A small motor must stay pressed against its seat in a plastic gear case, even when the parcel is dropped, and its two 1.3 mm leads must be held where they cross it. Along the motor's axis from that seat, the motor ends at 25 mm with a central boss 9.8 mm across and 2 mm high; it is 15.1 mm thick there, while the case round its front is 17.5 mm thick up to 11.2 mm and has a hook on each flat side, 3 mm wide, 3 long and 1.8 high, with its catching face at 5.7 mm. On one flat side of the motor two solder tabs stand 3 mm out at 22 mm, with 8.7 mm between them; from there the leads run forward and cross that side just behind the case. The motor weighs 18 g, assembly is by hand without tools, and the need is 100,000 a year.

A rigid clip would need the motor's length held closely to keep any force on it. An elastic U takes up the variation, so this part is injection-moulded in TPU.

It is moulded 0.45 mm short at the motor's end and 0.45 mm short at the hooks. That is 0.9 mm in 18.4, about 5% stretch. With two legs of 1 x 7.5 mm the pull is estimated at 18 N, a hundred times the motor's weight, still to be tested.

Each leg widens to 10.5 mm round its window, which replaces most of the material cut away for the hook. The back also widens, round a 10 mm hole that fits over the boss and centres the strap.

The legs run straight past the end of the case before they slope in to the motor. The leads lie in the space below and are pressed lightly in place.

The part in build123d (millimetres):

```python
"""Motor strap. A soft U that is stretched round the motor's end cap; its two windows catch the hooks on the case.
The motor's seat is at X = -26.3 and its axis at Z = 8.75; from the seat the motor runs toward -X."""

from build123d import *

DOWN = (Align.CENTER, Align.CENTER, Align.MAX)
CASE_T = 18.8
CASE_BACK = -26.3
SPLIT = 8.75  # height of the motor's axis, and half the thickness of the case round the motor
HOOK_X = -32
HOOK_L = 3
HOOK_W = 3
STRAP_T, STRAP_W, STRAP_HEAD, STRAP_END, STRAP_KNEE, STRAP_BEND = 1, 7.5, 10.5, -29.5, -41, 1.2
CAN_FLATS = 15.1
CAN_L = 20
CAP_L = 5
CAP_BOSS_D = 9.8
STRAP_STRETCH = 0.45  # at the end cap and again at the hooks; the strap pulls the motor onto its seat with about 18 N
STRAP_BACK = CASE_BACK - CAN_L - CAP_L + STRAP_STRETCH


def strap_room(out=0):
    """What the strap goes round, or all that lies within out of it: straight along the neck and over the leads, then taut to the end cap's corners."""
    side = [(0, SPLIT + out), (STRAP_KNEE, SPLIT + out), (STRAP_BACK - out, CAN_FLATS / 2 + out)]
    with BuildSketch() as room:
        Polygon(*side, *[(x, -z) for x, z in side[::-1]], align=None)
        fillet(room.vertices().group_by(Axis.X)[0], STRAP_BEND + out)
    return Plane.XZ * Pos(0, SPLIT) * room.sketch


head_l, window_l = 2 * (STRAP_END - HOOK_X) + HOOK_L + 0.5, HOOK_L + 0.5 - STRAP_STRETCH
with BuildPart() as strap:
    extrude(strap_room(STRAP_T), STRAP_HEAD, both=True)
    extrude(strap_room(), STRAP_HEAD, both=True, mode=Mode.SUBTRACT)
    with BuildSketch(Plane.XY.offset(SPLIT)):
        with Locations(((STRAP_BACK - 2 + HOOK_X) / 2, 0)):
            Rectangle(HOOK_X - STRAP_BACK + 2, STRAP_W)
        with Locations((STRAP_END - head_l / 2, 0)):
            RectangleRounded(head_l, STRAP_HEAD, 1.2)
        with Locations((HOOK_X - STRAP_STRETCH - window_l / 2, 0)):
            Rectangle(window_l, HOOK_W + 0.5, mode=Mode.SUBTRACT)
    extrude(amount=CASE_T, both=True, mode=Mode.INTERSECT)
    with BuildSketch(Plane.YZ.offset(STRAP_BACK)), Locations((0, SPLIT)):  # wider round the end cap's boss
        RectangleRounded(CAP_BOSS_D + 6, CAP_BOSS_D + 2.5, 4.5)
    extrude(amount=-STRAP_T)
    with Locations(Plane((STRAP_BACK, 0, SPLIT), z_dir=(1, 0, 0))):
        Cylinder(CAP_BOSS_D / 2 + 0.1, STRAP_T, align=DOWN, mode=Mode.SUBTRACT)

result = strap.part
```
